- This is the rim and hub of a robotic mower's driven wheel, under a separate rubber tyre and a snap-on cover.
- Datum: the tyre's inner side face, outward positive, in mm.
- Tyre: 48 wide, stretched over a seat of 189 to 190 diameter. Ten keyways, 3.2 wide and 4 deep before it is stretched, run from its inner face to 43.
- Axle: 11.95 across, shoulder at 32, where a 21 mm washer and a nut close on it. A 4 × 28 cross pin sits at 15.
- Bearing housing: 35 across, ends at 10.5 and stands still.
- Cover: its edge, 180.4 across, lands at 32. A bead 181.9 across has its outer flank at 40.5 and must be held there.
- Loads: 353 N at the tyre's middle, 6.2 N m from the pin.
- Mud, sun, fertiliser. 60,000 are needed a year.

The pin must drive a plastic hub without wearing it. A slot 30 mm long and 4.16 mm wide takes both of its ends. The torque puts about 310 N on each, at 10 mm radius, over 7.8 mm of the slot's wall. The wall is flat and the pin round, so they first meet on a line and the pin beds in. At 40 MPa, about half the plastic's strength, its groove is 1 mm wide and 0.06 mm deep. Whether it stays so shallow under reversing torque and grit isn't shown, and must be tested before the wheel is released.

The slot's floor is at 17.2 and the web's outer face at 32, level with the axle's shoulder. The pin reaches to 17, so the wheel has 0.2 mm of play between pin and washer. The nut therefore clamps the washer on steel, and the wheel is held without being squeezed. With the floor at 17 there is no play for that: a hub moulded 0.1 mm too long is squeezed by as much before the washer meets the shoulder. With it at 17.2, such a hub still has 0.1 mm.

The material is glass-filled PP, stiff and indifferent to water, in a two-plate mould. A 3 mm web joins hub and rim, with ten ribs 13 mm high on its inner side. The hub starts at 12, 1.5 mm from the housing, or 1.3 mm when the play lets the wheel inward.

Ten keys 1.9 mm high stop the tyre from creeping, and a flange 2 mm thick stops it from sliding inward. Five catches at 41 hold the cover's bead. The core reaches them through windows in the web, so no slides are needed.

CAD program (FreeCAD, mm):

```python
"""Wheel."""

import math
import FreeCAD as App
import Part
from FreeCAD import Vector

WALL = 2.6
COVE = WALL / 2
SHUT_OFF = 4
RIM_R = 94.5
TYRE_W = 48
TYRE_X = 172
SPOKES = 5
TYRE_KEYS = 10
WEB_Z, HUB_Z = 29, 12  # from the tyre's inner face
AXLE_D = 12
DRIVE_PIN_X = 187
DRIVE_PIN_L = 28
DRAFT = 1
SIDES = (1, -1)


def lean(height, draft=DRAFT):
    return abs(height) * math.tan(math.radians(draft))


def boss(d, z0, z1, draft=DRAFT, x=0):
    """A round boss or hole that is d across at z0 and narrows toward z1."""
    way = Vector(0, 0, math.copysign(1, z1 - z0))
    return Part.makeCone(d / 2, d / 2 - lean(z1 - z0, draft), abs(z1 - z0), Vector(x, 0, z0), way)


def polygon(points):
    """A closed wire through the points; a point's fourth number is the radius of its corner."""
    corners = [Vector(*p[:3]) for p in points]
    stops = []
    for i, p in enumerate(points):
        corner = corners[i]
        r = p[3] if len(p) > 3 else 0
        if not r:
            stops.append([corner])
            continue
        u = (corners[i - 1] - corner).normalize()
        v = (corners[(i + 1) % len(corners)] - corner).normalize()
        half_angle = u.getAngle(v) / 2
        reach = r / math.tan(half_angle)
        middle = (u + v).normalize() * (r / math.sin(half_angle) - r)
        stops.append([corner + u * reach, corner + middle, corner + v * reach])
    edges = []
    for i, stop in enumerate(stops):
        edges.append(Part.LineSegment(stops[i - 1][-1], stop[0]).toShape())
        if len(stop) == 3:
            edges.append(Part.Arc(*stop).toShape())
    return Part.Wire(edges)


def oblong(x0, x1, y0, y1, z, r=0):
    return polygon([(x0, y0, z, r), (x1, y0, z, r), (x1, y1, z, r), (x0, y1, z, r)])


def pad(x0, x1, y0, y1, z0, z1, draft=DRAFT, r=0):
    """A pad or pocket that has the oblong's outline at z0 and narrows toward z1."""
    e = lean(z1 - z0, draft)
    end = oblong(x0 + e, x1 - e, y0 + e, y1 - e, z1, r - e if r else 0)
    return Part.makeLoft([oblong(x0, x1, y0, y1, z0, r), end], True, True)


def turned(points):
    """Revolves the section (radius, z) about z."""
    section = Part.Face(polygon([(x, 0, z, *own) for x, z, *own in points]))
    return section.revolve(Vector(0, 0, 0), Vector(0, 0, 1), 360)


def around(shape, count, start=0):
    """Copies of the shape, evenly spaced about z."""
    return [shape.rotated(Vector(0, 0, 0), Vector(0, 0, 1), start + 360 * i / count) for i in range(count)]


CATCH_Z, CATCH_R = 41, RIM_R - 4.1


def catch_window():
    """The core's finger under a catch; it leans where it shuts on the cavity."""
    more = lean(CATCH_Z - WEB_Z + 2, SHUT_OFF)
    return Part.makeLoft([oblong(CATCH_R - 2 - e, RIM_R - 2.6 + e / 7, -6.5 - e, 6.5 + e, z) for e, z in ((more, WEB_Z - 2), (0, CATCH_Z))], True, True)


pin_z = DRIVE_PIN_X - TYRE_X
half = [(0.85, HUB_Z + 4), (1.08, WEB_Z, 0.8), (2, WEB_Z), (2, WEB_Z + 1)]
rib = half + [(-y, *rest) for y, *rest in half[::-1]]

wheel = turned([(RIM_R - 1.8, -2), (RIM_R + 3, -2), (RIM_R + 3, 0), (RIM_R + 0.5, 0), (RIM_R, TYRE_W), (RIM_R - 2.6, TYRE_W), (RIM_R - 2.9, WEB_Z + 3, COVE), (0, WEB_Z + 3), (0, WEB_Z), (RIM_R - 2.2, WEB_Z, COVE)])

key = pad(RIM_R - 1, RIM_R + 2.4, -1.55, 1.55, 0, TYRE_W - 5.5, 0.6)
wheel = wheel.multiFuse(around(key, TYRE_KEYS)).removeSplitter()

spoke = Part.Face(polygon([(8, *p) for p in rib])).extrude(Vector(RIM_R - 1.5 - 8, 0, 0))
wheel = wheel.multiFuse(around(spoke, 2 * SPOKES, 90 / SPOKES)).removeSplitter()

wheel = wheel.fuse(boss(AXLE_D + 7.5, WEB_Z + 1, HUB_Z)).removeSplitter()
wheel = wheel.fuse(pad(-DRIVE_PIN_L / 2 - 4, DRIVE_PIN_L / 2 + 4, -4.6, 4.6, WEB_Z + 1, HUB_Z, 0.6, 3)).removeSplitter()
wheel = wheel.cut(pad(-DRIVE_PIN_L / 2 - 1, DRIVE_PIN_L / 2 + 1, -2.08, 2.08, HUB_Z, pin_z + 2.2, 0.5))  # the cross pin drives here; 0.2 of play keeps the nut from squeezing the hub
for side in SIDES:
    wheel = wheel.cut(boss(3.4, WEB_Z + 3, pin_z + 4.8, x=side * (DRIVE_PIN_L / 2 - 2.6)))  # cored
wheel = wheel.cut(boss(AXLE_D + 0.4, HUB_Z, WEB_Z + 3, 0.5))

catch = Part.Face(polygon([(CATCH_R, 6, CATCH_Z), (RIM_R - 2, 6, CATCH_Z), (RIM_R - 2, 6, CATCH_Z + 5), (CATCH_R + 0.05, 6, CATCH_Z + 1)])).extrude(Vector(0, -12, 0))  # catch for the cover
wheel = wheel.multiFuse(around(catch, SPOKES)).removeSplitter()
for window in around(catch_window(), SPOKES):
    wheel = wheel.cut(window)

result = wheel.removeSplitter()
Part.show(result)
```
